- This piece goes under the belly of a 1.75 kg drone that lands on water. It trims the nose up, and the craft stands on it ashore.
- Lift wanted: about 1.5 N when submerged, centred 50 to 60 mm ahead of the craft's centre.
- Ground clearance under the bottom plate: at least 10 mm.
- It mates with a flat plate 74 mm wide. From the craft's centre, eight M3 button heads (5.7 mm across) stand out at (±14.6, ±16.4) and (±27.9, ±31.4). They must stay within reach of a key.
- More heads lie at (57, ±39) and (154, ±39).
- Battery straps pass round the plate from x = 163 forward.
- Fresh water to 3 m.
- Needed: two a year.

Closed-cell foam gives lift and a soft foot in one piece. A flat sheet with adhesive backing needs only a laser cut.

At 12 mm thick it meets the ground clearance. A plan of 203 x 70 mm, less corners and holes, then holds about 0.16 litres, or 1.6 N. It runs from x = -45 to 158, so with its holes its centre lies about 59 mm ahead and its front edge stops 5 mm short of the straps. The 70 mm width keeps it 1 mm inside the outer row of screw heads.

The 1.6 N holds near the surface. At 3 m the water adds 29 kPa to the air's 101 kPa, and a very soft foam would shrink by up to 23%, which leaves about 1.2 N. So the sheet must be a firm grade that loses no more than 5% of its volume there.

Eight 9 mm holes leave room for a key at the arm screws. The outer four break through the foam's edge. Standing, the craft presses on it with little more than 1 kPa on average (17 N over about 13,600 mm²). But the weight acts near the craft's centre, only 45 mm from the foam's rear edge, so the pressure peaks there at about 4 kPa. A firm closed-cell foam bears that too.

The model, in FreeCAD:

```python
"""Trim float. Under the bottom plate, with room for a key at the arms' screws; the craft stands on it."""

import math
import FreeCAD as App
import Part
from FreeCAD import Vector

MOTOR_X, MOTOR_Y = 113, 127
CORNERS = [(1, 1), (1, -1), (-1, -1), (-1, 1)]
HEADINGS = [math.degrees(math.atan2(j * MOTOR_Y, i * MOTOR_X)) for i, j in CORNERS]
TRIM_T, TRIM_X0, TRIM_X1, TRIM_W, TRIM_R, HEAD_ROOM_D = 12, -45, 158, 70, 10, 9  # the float under the belly lifts the propellers clear and trims the craft level
ARM_BOLT_RADII = (22, 42)
ARM_BOLTS = [(r * math.cos(math.radians(a)), r * math.sin(math.radians(a))) for a in HEADINGS for r in ARM_BOLT_RADII]

foam = Part.makeBox(TRIM_X1 - TRIM_X0, TRIM_W, TRIM_T, Vector(TRIM_X0, -TRIM_W / 2, 0))
foam = foam.makeFillet(TRIM_R, [e for e in foam.Edges if abs(e.Length - TRIM_T) < 1e-6])

for x, y in ARM_BOLTS:
    hole = Part.makeCylinder(HEAD_ROOM_D / 2, TRIM_T + 2, Vector(x, y, -1))
    # the outer holes break through the long sides: turn the seam to the open side
    hole.rotate(Vector(x, y, 0), Vector(0, 0, 1), math.copysign(90, y))
    foam = foam.cut(hole)

result = foam
Part.show(result)
```
